A small ceramic thermometer has to follow the temperature of a thin pipe in a vacuum gauge, without cement. Design what holds it there.

The datum is the pipe's axis, at mid-height of the chip. The pipe is 3.2 mm outside with a 0.1 mm wall. The chip is 1.3 mm thick, 2.5 mm wide and 5 mm long, and lies flat on the pipe, lengthwise, so its outer face is 2.9 mm from the axis. Two bare 0.2 mm leads, 1.8 mm apart, leave one end and must touch nothing. The chip needs a steady push of at least 1 N toward the pipe, and must not escape in a 500 g shock.

Stay within 3.5 mm of the axis: the gauge's wall is 3.9 mm from it at the nearest. The pipe can be slid in from its end, and spot welding to it is allowed. Bake-out is at 150 °C. One per gauge, 5,000 a year.

With no cement allowed, the push must come from a spring that also cages the chip. The clip is one piece of 0.1 mm 301 spring strip, laser cut and formed.

A flat back lies on the chip. Two legs pass it with 0.45 mm to spare each side and end in jaws at 40°, which touch the pipe from behind. Formed about 8° closer than they sit, the jaws pull pipe and chip together. I estimate over 1 N, to be tested. Only one jaw is spot welded, so the other goes on springing.

A tab at each end of the back folds in over the chip's end, so it cannot slide out. The tab is 0.6 mm wide and stands between the leads with 0.5 mm each side. Having one at both ends lets the clip go on either way up.

Inside bend radii are 0.4 mm, four thicknesses, to suit hard strip.

The model, in CadQuery:

```python
"""Sensor clip."""

from math import cos, radians, sin, tan
import cadquery as cq

PIPE_D = 3.2
SENSOR_T = 1.3
CLIP_T, CLIP_L, CLIP_W, CLIP_R = 0.1, 4.8, 3.5, 0.45  # width and radius in the middle of the strip
JAW_L = 1.3
JAW_ANGLE = radians(40)
TAB_W, TAB_L, TAB_RISE = 0.6, 1, 0.6  # one over each end of the chip, between its leads
CLIP_BACK = PIPE_D / 2 + SENSOR_T + CLIP_T / 2
JAW_KNEE = cq.Vector((CLIP_W * cos(JAW_ANGLE) - PIPE_D - CLIP_T) / 2 / sin(JAW_ANGLE), CLIP_W / 2)
JAW_END = JAW_KNEE - cq.Vector(cos(JAW_ANGLE), sin(JAW_ANGLE)) * JAW_L


def clip_block(offset):
    """The clip filled in, out to offset from the middle of the strip, with its mouth square to the jaws."""
    side = [
        (CLIP_BACK + offset, CLIP_W / 2 + offset),
        (JAW_KNEE.x - offset * tan(JAW_ANGLE / 2), JAW_KNEE.y + offset),
        (JAW_END.x - offset * sin(JAW_ANGLE), JAW_END.y + offset * cos(JAW_ANGLE)),
    ]
    mouth = (JAW_END.x + JAW_END.y * tan(JAW_ANGLE), 0)
    return (
        cq.Workplane("XY")
        .polyline(side + [mouth] + [(x, -y) for x, y in reversed(side)])
        .close()
        .extrude(CLIP_L / 2, both=True)
        .edges("|Z and (>Y or <Y)")
        .fillet(CLIP_R + offset)
    )


def tab_block(offset):
    """The space between the tabs, out to offset from the middle of the strip."""
    return (
        cq.Workplane("XY")
        .box(TAB_L + offset, TAB_W, CLIP_L + 2 * (TAB_RISE + offset), centered=(False, True, True))
        .edges("|Y and >X")
        .fillet(CLIP_R + offset)
        .translate((CLIP_BACK - TAB_L, 0, 0))
    )


clip = clip_block(CLIP_T / 2).cut(clip_block(-CLIP_T / 2))
tabs = tab_block(CLIP_T / 2).cut(tab_block(-CLIP_T / 2))

result = clip.union(tabs)
```
